Design the door through which a fitter reaches the oil filter of a silenced generator set that stands in the rain; it closes an opening 743 mm wide and 1,144 mm high, and swings 180° by hand. Measured from the opening's middle in the wall's outer face, seen from outside, the upright hinge axis lies 370 mm right and 7 mm in front, with two straps at heights of ±459 mm, each with two rivets 21 mm from the axis, 10 mm above and below the strap's middle, and one at 63 mm; a latch with a 68 × 96 mm body sits 294.5 mm left, its four rivets 248.5 and 332.5 mm left at heights of ±52 mm, and the frame's soft seal begins 30 mm behind the wall's face. The door admits 0.32 m³/s of cooling air in front of a sloping baffle, 434 mm wide and 208 mm high (257 at its cheeks), whose foot is 366 mm down and whose middle is 55 mm right; yearly need is 300.

This door must seal against rain, yet pass air and carry its hinges and latch. A tray laser cut and folded from 2 mm DC01, welded at its two upper corners, then powder coated, does this without a press tool.

At 737 × 1,138 mm it leaves a 3 mm gap all round. All four edges are folded back 32 mm: they stiffen the sheet, and they press 2 mm into the seal, which begins at 30 mm. Edges that end with the bends, 4 mm short of a corner, leave a slit 2.8 mm wide there, and at the upper two corners rain from the gap would pass the seal. At those two the edges therefore run on until they meet, and before coating a weld closes the seam up to the rim and the notch between the bends; the lower two keep their slits as drains.

Air enters through 84 square holes of 25 mm, in 14 columns and 6 rows at 30 mm. Their 0.052 m² gives 0.32 / 0.052 = 6.2 m/s. The field is 415 mm wide, so the baffle covers it on both sides, and the baffle's top edge stands 26 mm above the highest holes, which blocks a level view into the engine room.

The latch opening is 69 × 97 mm, half a millimetre clear all round. Ten 5.1 mm holes take the 5 mm rivets of latch and straps.

The model, in build123d:

```python
"""Front engine door."""

from itertools import pairwise
from build123d import *

def both(half, middle=0):
    return middle - half, middle + half


def row(count, pitch, middle=0):
    return [middle + (k - (count - 1) / 2) * pitch for k in range(count)]


def grid(us, vs):
    return [(u, v) for u in us for v in vs]


LENGTH = 3600
SHEET = 2  # the door's sheet, bent to an inside radius of one thickness
BEND = 2 * SHEET  # outside radius of such a bend
THROUGH = both(SHEET + 1)  # a cut through one sheet
RIVET_HOLE = {3: 3.1, 5: 5.1}
SEAMS = (0, 343, 978, 1562, 1720, 2463, LENGTH)
CORNER_W, SHORT_BAY, MIDDLE_W, POST_W, LONG_BAY, FAR_W = (b - a for a, b in pairwise(SEAMS))
DOOR_GAP = 3
LONG_OPENING = (523, 1667)
MESH, MESH_PITCH, MESH_R = 25, 30, 3
DOOR_GRILLE, DOOR_GRILLE_Z, DOOR_GRILLE_SHIFT = (14, 6), 824, 55
DOOR_DEEP = 32
HINGE_IN = 110
STRAP_RIVETS = (*grid([21], both(10)), (63, 0))
LATCH_IN = 77
LATCH_PAN = (68, 96, 22)
LATCH_RIVETS = grid((-46, 38), both(52))
WINDOW = (316, 226)
WINDOW_Z = 1285
WAY = {"x": (1, 0, 0), "y": (0, 1, 0), "z": (0, 0, 1), "-x": (-1, 0, 0), "-y": (0, -1, 0), "-z": (0, 0, -1)}


def outline(*corners):
    """A face through corners (u, v), rounded where a corner is (u, v, radius)."""
    turn = sum(a[0] * b[1] - a[1] * b[0] for a, b in pairwise([*corners, corners[0]]))
    with BuildSketch() as face:
        Polygon(*[c[:2] for c in corners[::1 if turn > 0 else -1]], align=None)
        for u, v, radius in (c for c in corners if len(c) == 3):
            fillet(face.vertices().sort_by_distance((u, v, 0))[0], radius)
    return face.sketch


def folded(*corners, t=SHEET, r=None):
    """Bent sheet seen on edge: one face runs through the corners and the metal lies to its left. r, or a corner's third number, is the inside radius."""
    points = [Vector(*c[:2]) for c in corners]
    lefts = [(b - a).normalized().rotate(Axis.Z, 90) for a, b in pairwise(points)]
    face, back = [], []
    for corner, point, before, after in zip(corners, points, [lefts[0], *lefts], [*lefts, lefts[-1]]):
        inner = point + (before + after) * (t / (1 + before.dot(after)))
        radius, turn = corner[2] if len(corner) == 3 else r or t, before.cross(after).Z
        radii = [(), ()] if abs(turn) < 1e-6 else [(radius + t,), (radius,)][::1 if turn > 0 else -1]
        face.append((point.X, point.Y, *radii[0]))
        back.append((inner.X, inner.Y, *radii[1]))
    return outline(*face, *reversed(back))


def circles(d, *centres, bore=0):
    with BuildSketch() as face:
        with Locations(*(centres or [(0, 0)])):
            Circle(d / 2)
            if bore:
                Circle(bore / 2, mode=Mode.SUBTRACT)
    return face.sketch


def rectangles(wide, high, *centres, r=0):
    with BuildSketch() as face:
        with Locations(*(centres or [(0, 0)])):
            if r:
                RectangleRounded(wide, high, r)
            else:
                Rectangle(wide, high)
    return face.sketch


def prism(axis, span, sketch, mode=Mode.ADD):
    """Extrudes a sketch along an axis, between two coordinates."""
    start, end = sorted(span)
    plane = {"x": Plane.YZ.offset(start), "y": Plane.XZ.offset(-start), "z": Plane.XY.offset(start)}[axis]
    extrude(plane * sketch, amount=end - start, dir=WAY[axis], mode=mode)


def cut(axis, span, sketch):
    prism(axis, span, sketch, Mode.SUBTRACT)


def grille(size, *centres):
    columns, rows = size
    return rectangles(MESH, MESH, *[at for u, v in centres for at in grid(row(columns, MESH_PITCH, u), row(rows, MESH_PITCH, v))], r=MESH_R)


def tray(wide, zs, deep):
    """A face with all four edges folded back."""
    half, (low, high) = wide / 2, zs
    prism("z", (low + BEND, high - BEND), folded((-half, deep), (-half, 0), (half, 0), (half, deep)))
    prism("x", both(half - BEND), folded((deep, high), (0, high), (0, low), (deep, low)))


def closed_corners(wide, high, deep):
    """Runs a tray's edges on until they meet at its upper corners; a weld fills the notch between the bends."""
    half, weld = wide / 2, BEND - 1
    prism("y", (BEND, deep), rectangles(BEND, SHEET, *grid(both(half - BEND / 2), [high - SHEET / 2])))
    prism("y", (BEND, deep), rectangles(SHEET, BEND, *grid(both(half - SHEET / 2), [high - BEND / 2])))
    prism("y", (SHEET / 2, BEND), rectangles(weld, weld, *grid(both(half - BEND + weld / 2), [high - BEND + weld / 2])))


def door_size(bay, opening):
    return bay - 2 * DOOR_GAP, opening[1] - opening[0] - 2 * DOOR_GAP


def hinge_heights(opening):
    return both((opening[1] - opening[0]) / 2 - DOOR_GAP - HINGE_IN)


def strap_rivets(bay, opening, hand):
    return [(hand * (u + DOOR_GAP / 2 - bay / 2), z + v) for z in hinge_heights(opening) for u, v in STRAP_RIVETS]


def door_grille_at(opening, hand):
    return -hand * DOOR_GRILLE_SHIFT, DOOR_GRILLE_Z - sum(opening) / 2


bay = LONG_BAY
opening = LONG_OPENING
hand = -1
window = False

wide, high = door_size(bay, opening)
latch = bay / 2 - LATCH_IN
with BuildPart() as part:
    tray(wide, both(high / 2), DOOR_DEEP)
    closed_corners(wide, high / 2, DOOR_DEEP)  # the lower two stay open as drains
    cut("y", THROUGH, rectangles(LATCH_PAN[0] + 1, LATCH_PAN[1] + 1, (hand * latch, 0), r=8))
    cut("y", THROUGH, circles(RIVET_HOLE[5], *strap_rivets(bay, opening, hand), *[(hand * (latch + u), v) for u, v in LATCH_RIVETS]))
    if window:
        cut("y", THROUGH, rectangles(*WINDOW, (0, WINDOW_Z - sum(opening) / 2), r=14))
    else:
        cut("y", THROUGH, grille(DOOR_GRILLE, door_grille_at(opening, hand)))

result = part.part
```
